A flat link of a robot arm has an open screw recess and a cable groove that must be closed against dust and spray, and opened again for service. Twenty are wanted a year. The recess is 40 mm across, centred on the joint axis; the groove, 6.6 mm wide, runs from it along x to a cable hole at x = 45. Round both runs a rebate, 0.7 mm deep, for a 1 mm foam gasket: 47.5 mm across at the recess, 16 mm wide along the groove, and ending in a half circle about x = 45. The link has M2.5 threads in its face: six on a 52 mm circle, from 30°, and two at x = 44, y ±10.5. At x = 54.5 the next joint's housing rises 1.5 mm above the face. A rubber pad, 14 mm wide, is stuck to that housing and reaches back to x = 45, 1 mm above the face, so that its end lies on the cover. The parked arm rests its wrist on this pad. The gasket's pressure, an occasional knock and a share of the wrist's weight, taken as 50 N at most, load the part.

The cover mainly has to bear on the link's face and press the foam from 1 to 0.7 mm. With eight screws, no more than 26 mm apart round the recess, 1 mm of 5052-H32 sheet does that. It stays flat and is simply cut by laser, holes included. It also bears the pad: 50 N, spread over the pad's 14 mm, bends the last 8.5 mm of the tail across the 16 mm rebate with 113 N mm. That is about 80 MPa, half of the sheet's yield strength of 160 MPa. For service the pad is peeled off before the cover is lifted, and a new one is stuck on afterwards.

The outline follows the screws: a 58 mm circle that runs through 12 mm hollow blends into a tail 27 mm wide. That leaves about 1.5 mm of metal outside each 2.9 mm hole. All holes lie outside the gasket, so no water can follow a screw inside. The tail ends at x = 53.5, 1 mm before the neighbouring housing, and its corners are rounded to 9 mm. It is anodised dark grey.

The part in build123d (millimetres):

```python
"""Yaw cover."""

from math import cos, radians, sin, sqrt
from build123d import *

WRIST = 70
LID_T = 1
LID_D = 58
LID_NECK = 13.5
REBATE_NECK = 8
CRANK_GROOVE = 38
YAW_GROOVE = WRIST - 2.5
ROLL_GROOVE = 45
LID_TAILS = {0: None, CRANK_GROOVE: 37, YAW_GROOVE: 59.5, ROLL_GROOVE: 44}  # for the cable groove under each cover, the place of the screw pair in its tail
UP = (0, 0, 1)
CLEAR = {2: 2.2, 2.5: 2.9, 3: 3.4, 4: 4.5, 5: 5.5, 6: 6.6, 8: 9}
BOTH = (-1, 1)


def polar(radius, angle):
    return radius * cos(radians(angle)), radius * sin(radians(angle))


def circle_of(pcd, count, first=0):
    return [polar(pcd / 2, first + 360 * k / count) for k in range(count)]


LID_SPOTS = circle_of(52, 6, 30)
LID_SCREW_SPOTS = {groove: LID_SPOTS + [(tail, s * (LID_NECK - 3)) for s in BOTH if tail] for groove, tail in LID_TAILS.items()}


def teardrop(radius, neck, blend, length, plane=Plane.XY, half=False):
    """A circle that runs through two hollow blends into a neck along x."""
    waist = sqrt((radius + blend) ** 2 - (neck + blend) ** 2)
    x, y = waist * radius / (radius + blend), (neck + blend) * radius / (radius + blend)
    with BuildSketch(plane) as sketch:
        with BuildLine():
            for s in (1,) if half else BOTH:
                TangentArc((waist, s * neck), (x, s * y), tangent=(-1, 0))
            if half:
                ThreePointArc((x, y), (0, radius), (-radius, 0))
                Polyline((waist, neck), (length, neck), (length, 0), (-radius, 0))
            else:
                ThreePointArc((x, y), (-radius, 0), (x, -y))
                Polyline((waist, neck), (length, neck), (length, -neck), (waist, -neck))
        make_face()
    return sketch.sketch


def rod(at, way, d, length, mode=Mode.ADD):
    add(Solid.make_cylinder(d / 2, length, Plane(at, z_dir=way)), mode=mode)


def pierce(spots, d, thickness, z=0):
    add([Solid.make_cylinder(d / 2, thickness, Plane((x, y, z))) for x, y in spots], mode=Mode.SUBTRACT)


groove = ROLL_GROOVE

with BuildPart() as p:
    if groove:
        extrude(teardrop(LID_D / 2, LID_NECK, 12, groove + REBATE_NECK + 0.5), LID_T, dir=UP)
        fillet(p.edges().filter_by(Axis.Z).group_by(Axis.X)[-1], 9)
    else:
        rod((0, 0, 0), UP, LID_D, LID_T)
    pierce(LID_SCREW_SPOTS[groove], CLEAR[2.5], LID_T)

result = p.part
```
